- Stops a loose bench cushion from sliding on its steel frame, yet lets it be lifted straight off to reach the equipment below.
- The cushion's base is a 12 mm plywood board that lies flat on the frame, with foam glued on top. It has two 12.5 mm holes, 600 mm apart.
- The peg stands on the frame's flat top, a tube wall 1.5 mm thick, and enters a hole from below.
- Braking pushes a bench of three people forward with about 830 N, shared by two pegs if friction is ignored.
- Damp surroundings.
- Six to a cart, 600 a year.

A plain round peg does the job, since the cushion only has to drop on and lift off. At 12 mm diameter it has 0.25 mm of play all round in the hole, enough for a pair 600 mm apart that is placed by a welding jig.

It is 11 mm high and so ends 1 mm below the top of the 12 mm board. A taller peg could press into the foam and be felt by the passenger.

Each peg takes about 415 N. Over 113 mm² that is under 4 MPa of shear, so the hole sets the diameter and strength doesn't.

The pegs are cut from S235 bar, which welds readily to the thin tube, and faced in the lathe. A 1.2 mm chamfer at the top guides the board on. The chamfer at the foot is 2.5 mm, to take the whole weld. With 1.2 mm there too, a bead 2 mm wide, laid from the chamfer's root, would reach 6.8 mm from the peg's axis, 0.55 mm past the edge of the hole, and the board would ride on it. From the deeper root the same bead ends at 5.5 mm, 0.5 mm inside the peg's side, so the board lies flat even when braking pushes it against the peg, and its holes stay plain. The bead's ring of 57 mm² carries the 415 N with about 7 MPa of shear and 23 MPa of bending. The pegs are coated with the frame.

CAD program (build123d, mm):

```python
"""Seat peg."""

from functools import cache
from build123d import *

X, Y, Z = Vector(1, 0, 0), Vector(0, 1, 0), Vector(0, 0, 1)


def aim(point, z=Z, x=None):
    """The place at a point whose Z, and X if given, run along these directions."""
    z = Vector(z).normalized()
    x = Vector(x) if x is not None else X if abs(z.X) < 0.7 else Y
    return Location(Plane(Vector(point), x_dir=x - z * x.dot(z), z_dir=z))


def rod(d, start, end, mode=Mode.ADD):
    """A cylinder between two points."""
    way = Vector(end) - Vector(start)
    with Locations(aim(Vector(start) + way / 2, way)):
        Cylinder(d / 2, way.length, mode=mode)


@cache
def make_pin(d, length, foot):
    with BuildPart() as pin:
        rod(d, (0, 0, 0), (0, 0, length))
        chamfer(pin.edges().sort_by(Axis.Z)[-1], d / 10)
        chamfer(pin.edges().sort_by(Axis.Z)[0], foot)  # the weld lies in here, clear of the board
    return pin.part


result = make_pin(12, 11, 2.5)
```
